A lifting stage, an aluminium extrusion, is guided by V-groove rollers that run along its two edges. Design the track for one edge. x is measured from the stage's middle, z from its lower end.
- The track lies in a recess on the front face, against a shoulder 2.5 mm high at x = 93. The wall there is 9.5 mm thick and can be tapped M6.
- The rollers' 90 degree grooves have their theoretical root at x = 125, 6 mm above the seat.
- The rollers travel from z = 51 to 2,261 with the end absorbers spent, at up to 1.25 m/s.
- Each can press inward with 18 kN when a runaway drive is stopped.
- Oiled felt wipes the track; the hall is dusty and works three shifts.
- Two per machine, 50 a year.

Aluminium would be rolled flat under the rollers, so the track is a separate bar of C45, 32 × 12. Its outer edge is milled to a 90 degree prism, induction hardened and ground.

The grooves' root lies 32 mm from the shoulder and 6 mm above the seat, which sets the width and the thickness. The prism's tip is cut back by 1 mm to a flat 2 mm wide, so the rollers bear on the flanks and never on the point.

Inward thrust goes through the back edge into the shoulder and not into the screws. Whether the flanks take 18 kN undented is to be tested. Twelve M6 screws, 192 mm apart, only hold the bar down. They sit 9 mm from the back edge, in the unhardened half, with their heads sunk 0.5 mm below the face.

From z = 18 it is 2,300 mm long, 33 mm past the rollers' lowest point and 57 mm past the highest.

CAD program (CadQuery, mm):

```python
"""Stage rail. Here it lies along x, with x = 0 at the middle of its length; y = 0 is its back edge, against the shoulder, and z = 0 its underside, on the seat."""

import cadquery as cq

CLEAR = {3: 3.4, 4: 4.5, 5: 5.5, 6: 6.6, 8: 9, 10: 11, 12: 13.5, 20: 22}
COUNTERBORE = {6: 11, 8: 15, 10: 18, 12: 20}
PRISM_W, PRISM_T, PRISM_TIP, PRISM_HOLE, PRISM_SINK, PRISM_HOLES = 32, 12, 1, 9, 6.5, 12
STAGE_RAIL_L = 2300

length = STAGE_RAIL_L

shoulder, tip, middle = PRISM_W - PRISM_T / 2, PRISM_W - PRISM_TIP, PRISM_T / 2
rail = (
    cq.Workplane("YZ")
    .polyline([(0, 0), (shoulder, 0), (tip, middle - PRISM_TIP), (tip, middle + PRISM_TIP), (shoulder, PRISM_T), (0, PRISM_T)])
    .close()
    .extrude(length / 2, both=True)
    .faces(">Z")
    .workplane(origin=(0, PRISM_HOLE, PRISM_T))
    .rarray(length / PRISM_HOLES, 1, PRISM_HOLES, 1)
    .cboreHole(CLEAR[6], COUNTERBORE[6], PRISM_SINK)
)

result = rail
```
